- Joins the two halves of a small robot's driven rear axle and shuts in the gears between them. One a year.
- Datum: the axle's axis (z), at mid-length.
- Each half ends in a flange 46.85 mm across and 6 thick, its face at z ±12, with M4 clearance holes at (0, ±19.5). The halves must run in line.
- Between the flanges turn gears of 16 mm tip diameter: two on the axis, four at (±12.47, ±7.2). Together they fill z ±11.8. The outer four run on 4 mm pins that reach 4 mm into both flanges, pressed into one and with 0.02 of play in the other.
- A motor case 42 mm across lies parallel to the axle, 48 mm from its axis.
- Load: up to 1.35 N m of drive torque passed to the far half, at 22 rpm, and 3.8 N m of bending from the wheels when a hand leans on the robot.
- Dry rooms; the gears are greased.

The cage has to space the flanges, sit centred on them and carry torque round the gears. I turn it from 6061 bar, 50 mm across: with the motor case 27 mm from the axis, that leaves 2 mm.

The body is 24 mm long. At each end a 2 mm rim, bored to 47, takes a flange with 0.15 of play. That centres the cage; the halves themselves are kept in line by the gears' pins, which have only 0.02 of play. The screws only clamp. The gears' window is milled straight through, 0.5 mm clear of the tips, with corners of 8.5 radius that follow the outer gears. Apart from the rims, which are 1.5 mm thick, the outer wall is thinnest at those corners, at 2.1 mm.

Where the window is narrow, solid metal remains for the screws at ±19.5. M4 threads run 10 mm deep from either end. At 1.35 N m each screw carries 1.35 / (2 x 0.0195) = 35 N across, which the clamping takes by friction. Bending adds about 3,800 / (19.5 + 23.4) = 89 N of pull.

CAD program (OpenSCAD, mm):

```openscad
// Differential cage.

$fn = 96;

eps = 0.01;

PITCH = 0.7;  // M4
LEAD_IN = 0.5;
CAGE_D = 50;
CAGE_W = 24;
CAGE_ROOM = 0.5;
CAGE_BOLTS = [[0, -19.5], [0, 19.5]];
CAGE_PILOT_D = 47;
CAGE_RIM = 2;
CAGE_THREAD = 10;
DIFF_MODULE = 0.8;
DIFF_TEETH = 18;
DIFF_PITCH_D = DIFF_MODULE * DIFF_TEETH;
DIFF_TIP_D = DIFF_MODULE * (DIFF_TEETH + 2);
PLANET_X = DIFF_PITCH_D * cos(30);
PLANET_Y = DIFF_PITCH_D / 2;
SIDES = [-1, 1];

module cage_window() {
    r = DIFF_TIP_D / 2 + CAGE_ROOM;
    offset(r = r)
        square([2 * PLANET_X, 2 * PLANET_Y], center = true);
}

// The half section (radius, z) of the turned piece.
module cage_section() {
    pilot = CAGE_PILOT_D / 2;
    end = CAGE_W / 2 + CAGE_RIM;
    side = [
        [CAGE_D / 2, end],
        [pilot + LEAD_IN, end],
        [pilot, end - LEAD_IN],
        [pilot, CAGE_W / 2],
        [0, CAGE_W / 2]
    ];
    polygon(concat(
        side,
        [for (i = [len(side) - 1 : -1 : 0]) [side[i][0], -side[i][1]]]
    ));
}

difference() {
    rotate_extrude() cage_section();

    linear_extrude(2 * CAGE_W, center = true) cage_window();

    for (p = CAGE_BOLTS) translate(p) {
        cylinder(d = 4 - PITCH, h = CAGE_W + 2 * eps, center = true);

        // CAGE_THREAD deep from each face
        for (j = SIDES)
            translate([0, 0, j * CAGE_W / 2])
                cylinder(d = 4, h = 2 * CAGE_THREAD, center = true);
    }
}
```
